A low plate across the back of a machine column. It stiffens the column's foot and holds the connections that the user reaches from behind.

Datum: the middle of its lower edge, on the base plate.
- It is welded to the base plate and to the back of two posts, 120 wide, centred at x ±470.
- A removable cover begins 145 mm above the base plate.
- Two insulated welding sockets sit at x -370 and -300, 70 up. Their bodies are 36 mm in diameter with 52 mm collars.
- At x -220 and -170, 70 up, a grease nipple outside feeds a tube fitting inside. Both have M8 threads 5.5 mm long.
- Floor anchors pull at the base plate just before it.
- 20 a year, used indoors.

The two grease points settle the thickness. Nipple and fitting screw into one through-thread from opposite sides and need 5.5 + 5.5 = 11 mm, so a 12 mm plate holds both with no separate bulkhead fitting.

The plate is 990 mm long, which laps each post by 85 mm for welding, and 140 high, which stops 5 mm below the cover. Its ends are welded to the posts, but its top edge is not: a fillet of 6 mm throat is 8.5 mm wide and would foul the cover. Standing on edge, it stiffens the base plate between the posts, where the anchors pull.

The socket holes are 36.5 mm, a loose fit for the insulating bodies, and 18 mm remain between the collars. S355 welds readily to its neighbours. Outline and socket holes are laser-cut, and the two M8 threads are drilled in a jig and tapped.

The model, in build123d:

```python
"""Sill. y = 0 is the underside of the base plate, 25 below the sill's lower edge."""

import math
from typing import NamedTuple
from build123d import *

def tan(degrees):
    return math.tan(math.radians(degrees))


def grid(xs, ys):
    return [(x, y) for x in xs for y in ys]


def both(value):
    return (-value, value)


BASE_T = 25
SILL_H, SILL_T, SILL_NIPPLES = 140, 12, grid((-220, -170), (95,))  # they grease the carriage and the thrust bearings
REAR_W = 990
SOCKET_HOLE = 36.5
SOCKET_X = (-370, -300)
SOCKET_Z = 95
PITCH = {4: 0.7, 5: 0.8, 6: 1, 8: 1.25, 10: 1.5, 12: 1.75, 14: 2, 16: 2, 20: 2.5, 22: 1.5, 25: 1.5, 32: 1.5}
TAP_DRILL = {4: 3.3, 5: 4.2, 6: 5, 8: 6.8, 10: 8.5, 12: 10.2, 14: 12, 16: 14, 20: 17.5, 25: 23.5, 32: 30.5}


class Holes(NamedTuple):
    """Like holes in one face, whose normal points out of the metal; depth is that of the full diameter."""

    face: Plane
    at: list
    d: float
    depth: float
    thread: float = 0
    thread_l: float = 0
    counterbore: tuple = ()
    countersink: float = 0
    reamed: bool = False
    fine_pitch: float = 0


def top(z):
    return Plane.XY.offset(z)


def seen_from(face, at):
    return [(x, -y) for x, y in at] if face.z_dir.Z < -0.99 else list(at)


def tapped(face, at, d, length, depth=None):
    return Holes(face, seen_from(face, at), TAP_DRILL[d], depth or length + 3 * PITCH[d], d, length)


def tapped_through(face, at, d, thickness):
    return tapped(face, at, d, thickness + 2 * PITCH[d], thickness + 4 * PITCH[d])


SILL_HOLES = [tapped_through(top(SILL_T), SILL_NIPPLES, 8, SILL_T)]


def section(*profile):
    """A half section of (radius, z) points, for a revolve about z."""
    with BuildSketch(Plane.XZ) as sketch:
        Polygon(*profile, align=None)
    return sketch.sketch


def drill(groups):
    for holes in groups:
        r = holes.d / 2
        mouth = [(r, 0)]
        if holes.thread:
            mouth = [(holes.thread / 2, 0), (holes.thread / 2, -holes.thread_l), (r, -holes.thread_l)]
        elif holes.counterbore:
            mouth = [(holes.counterbore[0] / 2, 0), (holes.counterbore[0] / 2, -holes.counterbore[1]), (r, -holes.counterbore[1])]
        elif holes.countersink:
            mouth = [(holes.countersink / 2, 0), (r, r - holes.countersink / 2)]
        with BuildPart(mode=Mode.PRIVATE) as tool:
            revolve(section((0, 0), *mouth, (r, -holes.depth), (0, -holes.depth - r / tan(59))), Axis.Z)
        with Locations(*[holes.face.location * Pos(x, y) for x, y in holes.at]):
            add(tool.part, mode=Mode.SUBTRACT)


def rectangle(x0, x1, y0, y1, radius=0, mode=Mode.ADD):
    with Locations(((x0 + x1) / 2, (y0 + y1) / 2)):
        if radius:
            RectangleRounded(abs(x1 - x0), abs(y1 - y0), radius, mode=mode)
        else:
            Rectangle(abs(x1 - x0), abs(y1 - y0), mode=mode)


def pierce(d, at):
    with Locations(*at):
        Circle(d / 2, mode=Mode.SUBTRACT)


with BuildPart() as sill:
    with BuildSketch():
        rectangle(*both(REAR_W / 2), BASE_T, BASE_T + SILL_H)
        pierce(SOCKET_HOLE, grid(SOCKET_X, (SOCKET_Z,)))
    extrude(amount=SILL_T)
    drill(SILL_HOLES)

result = sill.part
```
